This part joins a drone's arm to its hinge; the arm folds up by 90°. Datum: fold axis, x outward, z up, spread, in mm.

- Cheeks stand 40 apart; bush flange and washer take 2 a side. Two bushes, 8 × 10 long, on the axis.
- Arm tube, 28 outside, axis at z = −19, to be bonded. Its inner end has a 7 mm collar for an M3 key screw from below.
- Left: a 5.95 spring pin at (−33, −33) enters a 10 × 10 hardened bush. It rides on this part throughout the fold. Folded, it must catch, but stay at least 1 short of home, as its switch closes within 0.5 of home and must show a spread arm only.
- Right: a 10 mm stop head at (−33, −33), reaching 4.5 past the socket's face, carries the spread arm. It is eccentric by 0.4, and is turned to set the arm by 0.5° either way, then locked.
- Dog screws, 3.5, reach 2 into both sides at (7.2, −20.8) and stop the folded arm.
- Three 4 mm leads leave the tube inward.

Rotor lift: 118 N at x = 512. 360 a year.

Lift makes 118 N × 512 mm = 60 N m, and the lock pin, 47 mm from the axis, takes 1.3 kN of it. Pivot, lock and tube must therefore keep their places in one solid piece, milled from a 6061-T6 block, with the seats of pivot and lock finished in one set-up.

The body is 36 mm wide, which fills the gap between the bush flanges. The tube's bore is 28.1 mm for a glue line and 56 mm deep, with walls of about 4 mm. They thin to 0.95 mm under the middle of the pivot's bore, where no bush bears, and to 1.45 mm behind the stop grooves. A sawn slit and an M3 screw pinch its mouth, and a port on top takes the glue. The slit is cut by a 63 mm saw that stops at (31, −62.5), which leaves 17.5 mm from its centre to the screw's lug, enough for collars of 32 mm. The centre of a 40 mm saw would run only 6 mm below the lug, and such a saw has a 10 mm bore, so its collars would hit the lug.

On the left a horn of 50 mm radius carries the pin through the fold. Behind its top a step 4 mm deep catches the pin, 1.5 mm short of home. On the right a notch 5 mm deep lands on the stop head.

Arc grooves, 4 mm wide and 2.5 mm deep, clear the dog screws, and their ends stop the folded arm. A 16 mm hole and a 22 mm channel let the leads out behind the pivot.

CAD program (FreeCAD, mm):

```python
"""Root socket. With the pivot pin and both stop screws out and the plunger pulled, it leaves the closed hub along its arm."""

import math
import FreeCAD as App
import Part
from FreeCAD import Vector

ARM_Z = 585
PIVOT_Z = 604
FOLD = 90                                   # upward
TUBE_D = 28
SOCKET_D = TUBE_D + 0.1                     # with its glue line
CLEAR = {2: 2.4, 2.5: 2.9, 3: 3.4, 4: 4.5, 6: 6.6}
LINE_D, LINE_DEPTH = 1, 0.3                 # engraved lines
LEAD_IN, SLIT, SAW_D = 0.5, 2, 63
DOWEL_PRESS = 0.02
TUBE_DROP = PIVOT_Z - ARM_Z
LOCK = (-33, -33)
HORN_R, HORN_TOP = 50, 29.85                # the plunger rides on the socket's horn, and drops behind its top when the arm is folded
HORN_LEDGE, HORN_STEP = 31.3, 4             # there it lands on a ledge short of home, so that its switch stays open
LOCK_BUSH_D, LOCK_BUSH_L = 10, 10           # DIN 179
REST_D = 10
REST_NOTCH = 5
CHEEK_NOSE = 21
STOP_R = 22
STOP_ANGLE = 289
STOP_DOG = (3.5, 2.5)
STOP_GROOVE, STOP_DEPTH, STOP_SPARE, STOP_RUN_OUT = 4, 2.5, 0.08, 3    # their grooves run on so many mm past the folded arm, and degrees past the spread one
BUSH_D = 8
SOCKET_W, SOCKET_MOUTH, SOCKET_DEPTH, SOCKET_TOP = 36, 43, 56, 8
SOCKET_FLOOR, MOUTH_CHAMFER, SOCKET_LUG_END = SOCKET_MOUTH - SOCKET_DEPTH, 2, 38
CHANNEL_W, CHANNEL_FLOOR, CABLE_WAY = 22, -26.5, 16
SOCKET_PINCH, SOCKET_LUG_W, SOCKET_SAW = (32, -41.5), 14, (31, -62.5)    # the last is where the saw stops, so low that its collars pass the lug
GLUE_PORT, SEAM_X = (33, 9), 23             # an M3 takes the glue nozzle, and then a screw
COLLAR_L = 7
COLLAR_PLAY = 0.2
SOCKET_KEY_X = SOCKET_FLOOR + COLLAR_PLAY + COLLAR_L / 2       # a screw from below clocks the tube
X, Y, Z = Vector(1, 0, 0), Vector(0, 1, 0), Vector(0, 0, 1)


def polar(r, angle):
    return r * math.cos(math.radians(angle)), r * math.sin(math.radians(angle))


def turn(points, angle):
    """Outline points turned about the origin."""
    c, s = polar(1, angle)
    return [(x * c - y * s, x * s + y * c, *rest) for x, y, *rest in points]


def outline(points, plane):
    """A face through corners (u, v) or (u, v, radius)."""
    spots, arcs = [Vector(p[0], p[1], 0) for p in points], []
    for k, p in enumerate(points):
        here = spots[k]
        if len(p) < 3:
            arcs.append((here, None, here))
            continue
        back, on = (spots[k - 1] - here).normalize(), (spots[(k + 1) % len(spots)] - here).normalize()
        half = back.getAngle(on) / 2
        run = p[2] / math.tan(half)
        arcs.append((here + back * run, here + (back + on).normalize() * (p[2] / math.sin(half) - p[2]), here + on * run))
    edges = []
    for (start, middle, end), following in zip(arcs, arcs[1:] + arcs[:1]):
        if middle is not None:
            edges.append(Part.Arc(start, middle, end).toShape())
        if (following[0] - end).Length > 1e-6:
            edges.append(Part.LineSegment(end, following[0]).toShape())
    face = Part.Face(Part.Wire(edges))
    face.Placement = plane
    return face


def window(u, v, width, height, radius, plane):
    """A rectangle with round corners about (u, v)."""
    return outline([(u + a * width / 2, v + b * height / 2, radius) for a, b in ((-1, -1), (1, -1), (1, 1), (-1, 1))], plane)


def across_x(x):
    """The plane (y, z) at x."""
    return App.Placement(Vector(x, 0, 0), App.Rotation(Vector(1, 1, 1), 120))


def across_y(y):
    """The plane (x, z) at y."""
    return App.Placement(Vector(0, y, 0), App.Rotation(X, 90))


def across_z(z):
    """The plane (x, y) at z."""
    return App.Placement(Vector(0, 0, z), App.Rotation())


def drilled(d, depth, place, along=Vector(0, 0, -1), lead=0):
    hole = Part.makeCylinder(d / 2, depth, place, along)
    if lead:
        hole = hole.fuse(Part.makeCone(d / 2 + lead, d / 2, lead, place, along))
    return hole


def saw_cut(u, v, way, plane):
    """What a slitting saw sweeps on its way out from (u, v), along +u or -u."""
    return window(u + way * SAW_D / 2, v, 2 * SAW_D, SAW_D, SAW_D / 2, plane)


def engraved(length, start, along, out):
    """A line that begins at this point of a face that looks this way out."""
    return drilled(LINE_D, length, start + out * (LINE_D / 2 - LINE_DEPTH), along)


def arc_slot(r, start, end, width, plane):
    """A slot with round ends along an arc about the origin."""
    def at(radius, angle):
        return Vector(*polar(radius, angle), 0)

    inner, outer, middle = r - width / 2, r + width / 2, (start + end) / 2
    face = Part.Face(Part.Wire([
        Part.Arc(at(outer, start), at(outer, middle), at(outer, end)).toShape(),
        Part.Arc(at(outer, end), at(r, end) + at(width / 2, end + 90), at(inner, end)).toShape(),
        Part.Arc(at(inner, end), at(inner, middle), at(inner, start)).toShape(),
        Part.Arc(at(inner, start), at(r, start) + at(width / 2, start - 90), at(outer, start)).toShape(),
    ]))
    face.Placement = plane
    return face


GROOVE_START = STOP_ANGLE - FOLD + math.degrees(((STOP_GROOVE - STOP_DOG[0]) / 2 - STOP_SPARE) / STOP_R)
HORN_WINDOW = [(-40, -9, 3.5), (-16, 11, 3.5), (-29, 25, 3.5), (-38.5, 14, 3.5)]

half, belly, lug = SOCKET_W / 2, -TUBE_DROP - SOCKET_W / 2, SOCKET_PINCH[1] - 3.5
notch, tail = turn([(-REST_D / 2, -10, 5), (25, -10), (25, 16), (-REST_D / 2, 16)], 135), LOCK[0] - 8
profile = [(CHEEK_NOSE, belly), (-19, belly, 8), (-26, LOCK[1] - 8, 8), (tail, LOCK[1] - 8, 7.9), (tail, -22, 10), (-24, -1, 10), (-7, SOCKET_TOP, 12), (15, SOCKET_TOP, 5), (CHEEK_NOSE, 2)]
mouth = [(-half, belly, half), (half, belly, half), (half, 0, 6), (-half, 0, 6)]

socket = outline(profile, across_y(-half)).extrude(Y * SOCKET_W)

# the horn, on the plunger's side only
cheek = half - CHANNEL_W / 2
inside = across_y(CHANNEL_W / 2)
disc = Part.Face(Part.Wire([
    Part.Arc(Vector(0, HORN_R, 0), Vector(-HORN_R, 0, 0), Vector(0, -HORN_R, 0)).toShape(),
    Part.LineSegment(Vector(0, -HORN_R, 0), Vector(0, HORN_R, 0)).toShape(),
]))
disc.Placement = inside
horn = disc.extrude(Y * cheek)
horn = horn.common(outline([(-60, LOCK[1]), (0, LOCK[1]), (0, SOCKET_TOP), (-29, HORN_LEDGE, 3), (-60, HORN_LEDGE)], inside).extrude(Y * cheek))
horn = horn.fuse(outline(profile, inside).extrude(Y * cheek)).removeSplitter()
corners = []
for e in horn.Edges:
    c = e.CenterOfMass
    if abs(c.y - (half - cheek / 2)) < 0.01 and (abs(c.x) < 0.01 and c.z > 0 or abs(math.hypot(c.x, c.z) - HORN_R) < 0.01 and c.z < 0):
        corners.append(e)
horn = horn.makeFillet(6.5, corners)
horn = horn.cut(outline(HORN_WINDOW, inside).extrude(Y * cheek))
horn = horn.cut(Part.makeBox(HORN_R, HORN_STEP, HORN_LEDGE - HORN_TOP, Vector(-HORN_R, half - HORN_STEP, HORN_TOP)))      # the folded arm's catch
socket = socket.fuse(horn).removeSplitter()

sleeve = outline(mouth, across_x(CHEEK_NOSE)).extrude(X * (SOCKET_MOUTH - CHEEK_NOSE))
sleeve = sleeve.makeChamfer(MOUTH_CHAMFER, [e for e in sleeve.Edges if e.CenterOfMass.x > SOCKET_MOUTH - 0.01])
socket = socket.fuse(sleeve).removeSplitter()

nose_l = SOCKET_LUG_END - CHEEK_NOSE
nose = outline(mouth, across_x(CHEEK_NOSE)).extrude(X * nose_l)
nose = nose.fuse(window(0, lug + 8, SOCKET_LUG_W, 16, 0.5, across_x(CHEEK_NOSE)).extrude(X * nose_l)).removeSplitter()
nose = nose.makeFillet(3.5, [e for e in nose.Edges
                             if abs(e.CenterOfMass.x - CHEEK_NOSE - nose_l / 2) < 0.01 and belly <= e.CenterOfMass.z <= belly + 3])
socket = socket.fuse(nose).removeSplitter()

pinch = Vector(SOCKET_PINCH[0], 0, SOCKET_PINCH[1])
for tool in (
    drilled(SOCKET_D, SOCKET_DEPTH, Vector(SOCKET_MOUTH, 0, -TUBE_DROP), X * -1, LEAD_IN),
    drilled(CABLE_WAY, 5, Vector(SOCKET_FLOOR, 0, -TUBE_DROP), X * -1),
    window(-24, 0, 72, CHANNEL_W, CHANNEL_W / 2, across_z(BUSH_D / 2 + 1)).extrude(Z * SOCKET_TOP),
    window(SOCKET_FLOOR - 23, 0, 40, CHANNEL_W, 5.5, across_z(CHANNEL_FLOOR)).extrude(Z * 40),
    saw_cut(*SOCKET_SAW, 1, across_y(-SLIT / 2)).extrude(Y * SLIT),
    drilled(BUSH_D, SOCKET_W, Vector(0, half, 0), Y * -1),
    drilled(LOCK_BUSH_D - DOWEL_PRESS, LOCK_BUSH_L, Vector(LOCK[0], half, LOCK[1]), Y * -1),
    outline([(LOCK[0] + x, LOCK[1] + z, *r) for x, z, *r in notch], across_y(-half)).extrude(Y * REST_NOTCH),       # its end lies on the rest
    # the grooves whose ends stop the folded arm
    arc_slot(STOP_R, GROOVE_START, STOP_ANGLE + STOP_RUN_OUT, STOP_GROOVE, across_y(half - STOP_DEPTH)).extrude(Y * STOP_DEPTH),
    arc_slot(STOP_R, GROOVE_START, STOP_ANGLE + STOP_RUN_OUT, STOP_GROOVE, across_y(-half)).extrude(Y * STOP_DEPTH),
    drilled(CLEAR[3], half, pinch, Y),
    drilled(3, half, pinch, Y * -1),
    drilled(3, 12, Vector(*GLUE_PORT, 0)),
    drilled(3, 6, Vector(SOCKET_KEY_X, 0, belly), Z),
    engraved(SOCKET_MOUTH - SEAM_X, Vector(SEAM_X, 0, 0), X, Z),
):
    socket = socket.cut(tool)

result = socket.removeSplitter()
Part.show(result)
```
